- Holds a charging socket behind a small hatch, where a technician plugs in a hand charger.
- Datum: the socket's front plane and the floor plate's upper face.
- Socket: a standard 22 mm panel device, pushed in from the front and held by a nut 26 across flats. Its bezel is 29 across and 4 deep. The axis must lie 59 mm above the floor plate.
- The floor plate has two M4 threads, 22 apart, 10 mm in front of the socket's plane.
- A rail of 481 mm inner radius curves past, 19.9 mm in front of that plane at the middle.
- Load: a push of about 40 N from the plug.
- Indoors, dusty. 200 a year.

This is a simple angle: 2 mm DC01, laser-cut, with one bend, then zinc-plated.

The upright is 36 mm wide and 77 high, with a 22.3 mm hole at 59. The nut measures 30 mm over its corners, so it bears fully on the sheet. The plug's push bends the sheet just above its bend: 40 N × 55 mm over 24 mm³ is 92 MPa, and the socket gives way by about half a millimetre. A gusset isn't needed.

The foot points forward, to where the threads are, and is 17 mm long, which leaves 2.5 mm to the rail at its corners. Its two 4.5 mm holes lie far enough out that the screw heads pass the bezel. They can be driven straight down with the socket already fitted.

CAD program (FreeCAD, mm):

```python
"""Service bracket. The socket's face lies on x = 0."""

import math

import FreeCAD as App
import Part
from FreeCAD import Vector

BELLY = 15
PORT_Z = 80
BASE_T = 6
FLOOR = BELLY + BASE_T
SHEET_T, SHEET_BEND = 2, 2
PANEL_HOLE = 22.3
SERVICE_W = 36
SERVICE_FOOT = 17
SERVICE_HOLES = 22
CLEAR = {3: 3.4, 4: 4.5, 5: 5.5, 6: 6.6, 8: 9, 10: 11}
X = Vector(1, 0, 0)
Z = Vector(0, 0, 1)
SIDES = (-1, 1)  # left, right


def bore(d, depth, place, out):
    """A hole down from a place whose z points along out."""
    return Part.makeCylinder(d / 2, depth, place, out * -1)


def strip(foot, top, thickness, radius, y):
    """The section of a bent sheet, with radius inside the bend."""
    outer = radius + thickness
    cx, cz = radius, outer  # centre of the bend
    c = math.cos(math.radians(45))

    foot_out, foot_in = Vector(foot, y, 0), Vector(foot, y, thickness)
    top_out, top_in = Vector(-thickness, y, top), Vector(0, y, top)
    out_a, out_b = Vector(cx, y, 0), Vector(-thickness, y, cz)
    in_a, in_b = Vector(cx, y, thickness), Vector(0, y, cz)
    out_mid = Vector(cx - outer * c, y, cz - outer * c)
    in_mid = Vector(cx - radius * c, y, cz - radius * c)

    edges = [
        Part.LineSegment(foot_out, out_a).toShape(),
        Part.Arc(out_a, out_mid, out_b).toShape(),
        Part.LineSegment(out_b, top_out).toShape(),
        Part.LineSegment(top_out, top_in).toShape(),
        Part.LineSegment(top_in, in_b).toShape(),
        Part.Arc(in_b, in_mid, in_a).toShape(),
        Part.LineSegment(in_a, foot_in).toShape(),
        Part.LineSegment(foot_in, foot_out).toShape(),
    ]
    return Part.Face(Part.Wire(edges))


t, top = SHEET_T, PORT_Z - FLOOR + SERVICE_W / 2
section = strip(SERVICE_FOOT, top, t, SHEET_BEND, -SERVICE_W / 2)
bracket = section.extrude(Vector(0, SERVICE_W, 0))
bracket = bracket.cut(bore(PANEL_HOLE, t, Vector(0, 0, PORT_Z - FLOOR), X))
for s in SIDES:
    bracket = bracket.cut(bore(CLEAR[4], t, Vector(SERVICE_FOOT - 7, s * SERVICE_HOLES / 2, t), Z))

result = bracket
Part.show(result)
```
